- Carries 8 kg of electronics over an indoor robot's battery; 2 a year.
- Origin: middle of the wheel axle, x forward, y left. A column stands ahead of x −21.
- It rests on two welded walls, centred at y ±165.3, with M3 threads at x −390, −220 and −50. Welding may shift each wall 2 mm sideways.
- M4 lugs, from each unit's centre along x: computers (−305, ±76) ±72, at y ±50; amplifiers (−145, ±118), (−145, 72) and converter (−145, −58) ±52; contactors (−168, 12), (−107, 159) and fuse holders (−88, 28), (−107, −159) ±29; relay (−297, 172) ±57; radio (−297, −172) ±47. Along y: fuse block and chopper (−58, ±100) ±47.
- M4 posts: x −375 and −150, y ±178. Board: M3 at (−70, 4.5), (−70, −20.5).
- Cables up to 9 mm rise between x −227 and −203.

Fourteen units and four posts are screwed on from above, with the battery bay below, so nuts would be out of reach. The shelf is 4.76 mm 5052 sheet: thick enough for 1.2 diameters of M4 thread in the plate itself. It is laser-cut flat and then tapped.

The plate measures 366 × 380 mm, which leaves 12 mm beyond the posts' centres and 13 mm to the column.

Its six wall screws stand in slots, 7.5 mm along y and 5 mm wide. An M3 screw can shift 2.25 mm either way, which covers the walls' 2 mm. Its 5.5 mm head alone would bear on only 0.25 mm at each side of the slot, so a 9 mm washer goes under it and bears on 2 mm.

One cable slot, 16 × 280 mm, lies in the free strip between the computers' lugs and the amplifiers'. Its ends stop at y ±140, clear of the wall screws.

The model, in build123d:

```python
"""Shelf. x and y run from the middle of the wheel axle, but z from the floor, 140 mm below it."""

import math
from collections import namedtuple
from functools import cache
from build123d import *

BASE_HALF = 235
PITCH = {2: 0.4, 3: 0.5, 4: 0.7, 5: 0.8, 6: 1.0, 8: 1.25}
CORE = {2: 1.6, 3: 2.5, 4: 3.3, 5: 4.2, 6: 5.0, 8: 6.8}
DEEP = {2: 5, 3: 7, 4: 9, 5: 11, 6: 13, 8: 17}     # thread in a blind hole
X, Y, Z = Vector(1, 0, 0), Vector(0, 1, 0), Vector(0, 0, 1)
HIGH = (Align.CENTER, Align.CENTER, Align.MAX)


def facing(normal, x=0.0, y=0.0, z=0.0, across=None):
    """The plane through a point that looks along normal. Its u runs along x, or along y if it looks along x."""
    normal = Vector(normal)
    return Plane((x, y, z), x_dir=across or (Y if abs(normal.X) > 0.7 else X), z_dir=normal)


def plan(z):
    """u = x, v = y; looks up."""
    return Plane.XY.offset(z)


def grid(u, v):
    return [(u, v), (-u, v), (-u, -v), (u, -v)]


def oblong(u0, u1, v0, v1, r=0):
    return [(u0, v0, r), (u1, v0, r), (u1, v1, r), (u0, v1, r)]


def outline(plane, corners, inset=0.0):
    """A face on plane from corners (u, v, radius), with every side moved in by inset."""
    points, radii = [Vector(c[0], c[1]) for c in corners], [c[2] if len(c) > 2 else 0 for c in corners]
    if sum(a.cross(b).Z for a, b in zip(points, points[1:] + points[:1])) < 0:
        points, radii = points[::-1], radii[::-1]
    bends = []
    for k, (point, r) in enumerate(zip(points, radii)):
        come, go = (point - points[k - 1]).normalized(), (points[(k + 1) % len(points)] - point).normalized()
        turn = math.atan2(come.cross(go).Z, come.dot(go))
        inward = Z.cross(come + go).normalized()
        point += inward * (inset / math.cos(turn / 2))
        r = r and max(r - math.copysign(1, turn) * inset, 0.5)
        run = r * abs(math.tan(turn / 2))
        bends.append((point - come * run, point + inward * math.copysign(r / math.cos(turn / 2) - r, turn), point + go * run))
    edges = []
    for (start, crown, end), following in zip(bends, bends[1:] + bends[:1]):
        if (end - start).length > 1e-6:
            edges.append(Edge.make_three_point_arc(start, crown, end))
        if (following[0] - end).length > 1e-6:
            edges.append(Edge.make_line(end, following[0]))
    return plane * Face(Wire(edges))


def drill(plane, spots, d, depth):
    """Holes into the face that plane lies on."""
    with Locations(plane), Locations(*spots):
        Cylinder(d / 2, depth, align=HIGH, mode=Mode.SUBTRACT)


def tap(plane, spots, size, through=None):
    """Threads at their major diameter, through so thick a wall or blind, with the core hole three pitches deeper."""
    drill(plane, spots, size, through or DEEP[size])
    if not through:
        drill(plane, spots, CORE[size], DEEP[size] + 3 * PITCH[size])


Case = namedtuple("Case", "length width height bolt")
COMPUTER = Case(130, 140, 150, 4)
AMPLIFIER = Case(90, 34, 110, 4)
CONVERTER, CONTACTOR, FUSE_HOLDER = Case(90, 62, 90, 4), Case(44, 40, 58, 4), Case(44, 22, 28, 4)
CHOPPER, FUSE_BLOCK, SAFETY_RELAY, RADIO_STOP = Case(80, 34, 62, 4), Case(80, 34, 36, 4), Case(100, 24, 110, 4), Case(80, 34, 50, 4)


def lug_spots(case):
    u = case.length / 2 + 1.75 * case.bolt
    return grid(u, case.width / 2 - 20) if case.width > 100 else [(u, 0), (-u, 0)]


BOARD_SPOTS = [(0, 12.5), (0, -12.5)]


def board_seat(normal, x, y, z, along=Z):
    """A board's place on a frame: its long end points against along."""
    return facing(normal, x, y, z, along)


STEEL_T = 6.35
BOX_T = 1.52
BOX_POST = 65
SIDE_Y = BASE_HALF - BOX_T - BOX_POST             # outer face of the side plates
SHELF_Z = 328.3
SHELF_T = 4.76
SHELF_BOLTS = (-390, -220, -50)
SHELF_HOLE = (7.5, 5)
SHELF_SPOTS = [(x, s * (SIDE_Y - STEEL_T / 2)) for x in SHELF_BOLTS for s in (1, -1)]
SHELF_UNITS = [(piece, case, Pos(x, y, SHELF_Z + SHELF_T) * Rot(0, 0, turn)) for piece, case, x, y, turn in (
    ("Computer", COMPUTER, -305, 76, 0), ("Computer", COMPUTER, -305, -76, 0), ("Servo amplifier", AMPLIFIER, -145, 118, 0),
    ("Servo amplifier", AMPLIFIER, -145, -118, 0), ("Servo amplifier", AMPLIFIER, -145, 72, 0), ("Converter", CONVERTER, -145, -58, 0),
    ("Contactor", CONTACTOR, -168, 12, 0), ("Fuse holder", FUSE_HOLDER, -88, 28, 0), ("Fuse block", FUSE_BLOCK, -58, 100, 90),
    ("Brake chopper", CHOPPER, -58, -100, 90), ("Contactor", CONTACTOR, -107, 159, 0), ("Charge fuse holder", FUSE_HOLDER, -107, -159, 0),
    ("Safety relay", SAFETY_RELAY, -297, 172, 0), ("Radio stop", RADIO_STOP, -297, -172, 0))]
LID_POSTS = [(x, y) for x in (-375, -150) for y in (-178, 178)]
STOP_BOARD_SEAT = board_seat(Z, -70, -8, SHELF_Z + SHELF_T, X)
SHELF_SLOT = (-222, -206, -140, 140, 6)           # the battery's and the rear panel's cables come up here, through a liner


@cache
def make_shelf():
    top = plan(SHELF_Z + SHELF_T)
    with BuildPart() as shelf:
        extrude(outline(plan(SHELF_Z), oblong(-400, -34, -190, 190, 10)), SHELF_T)
        with BuildSketch(top), Locations(*SHELF_SPOTS):
            SlotOverall(*SHELF_HOLE, rotation=90)
        extrude(amount=-SHELF_T, mode=Mode.SUBTRACT)
        for _, case, where in SHELF_UNITS:
            tap(Plane(where), lug_spots(case), case.bolt, SHELF_T)
        tap(top, LID_POSTS, 4, SHELF_T)
        tap(STOP_BOARD_SEAT, BOARD_SPOTS, 3, SHELF_T)
        extrude(outline(plan(SHELF_Z), oblong(*SHELF_SLOT)), SHELF_T, mode=Mode.SUBTRACT)
    return shelf.part


result = make_shelf()
```
